- Holds one end of 31 support slats in a laser cutting table; 400 a year.
- Datum: the table's mid length, and the tops of the bed's cross tubes.
- It fits between two table end tubes, 3140 mm apart, and will be joined to them.
- Cross tubes, 100 mm wide, carry it from below at ±530 and ±1590 mm.
- Slats are 3 mm thick and 60 high, 100 mm apart, with the middle one at mid length. Their lower edges lie at 55 mm, and they must lift out by hand.
- Sheet rests on the slats' tips, at 115 mm; the comb must stay at least 10 below.
- Load: 2.8 kN spread over the slats, if a support at their middle is worn out.
- The sheet is earthed through slats and comb.

Each slat drops into an open slot 3.8 mm wide, so a 3 mm slat with some spatter on it still lifts out. The slots' floors lie at 55 mm. The comb's top at 100 gives a slat 45 mm of side support and stays 15 below the sheet.

The slots weaken the strip, so 55 mm of height counts between the cross tubes. Over a clear 960 mm, 2.8 kN spread along 3 m gives about 43 MPa in 5 mm S235.

One laser program cuts outline and all 31 slots, which keeps their pitch without a jig. The strip stays unpainted, only oiled, because paint in the slots would break the earth path.

The model, in FreeCAD:

```python
"""Slat comb. Left bare, so that slats and sheet are earthed through it.

Drawn lying flat: x runs along the table from its mid length, y is up from the cross tubes' tops, z is the thickness.
GRID_TOP, TABLE_TOP and SLAT_Z are heights above the floor."""

import FreeCAD as App
import Part
from FreeCAD import Vector

GRID_TOP = 630
BAY_PITCH = 1060
TABLE_TUBE = (50, 100, 3)
TABLE_TOP = GRID_TOP + TABLE_TUBE[1]
TABLE_L = 3 * BAY_PITCH + 60
COMB_T = 5
COMB_SLOT = 3.8
SLATS = 31
SLAT_PITCH = 100
SLAT_Z = 685
SLAT_H = 60
length = TABLE_L - 2 * TABLE_TUBE[0]
low = GRID_TOP
top = TABLE_TOP

plate = Part.makeBox(length, top - low, COMB_T, Vector(-length / 2, 0, 0))

slots = []
for i in range(SLATS):
    x = (i - (SLATS - 1) / 2) * SLAT_PITCH
    slots.append(Part.makeBox(COMB_SLOT, SLAT_H, COMB_T + 2, Vector(x - COMB_SLOT / 2, SLAT_Z - low, -1)))

result = plate.cut(slots)
Part.show(result)
```
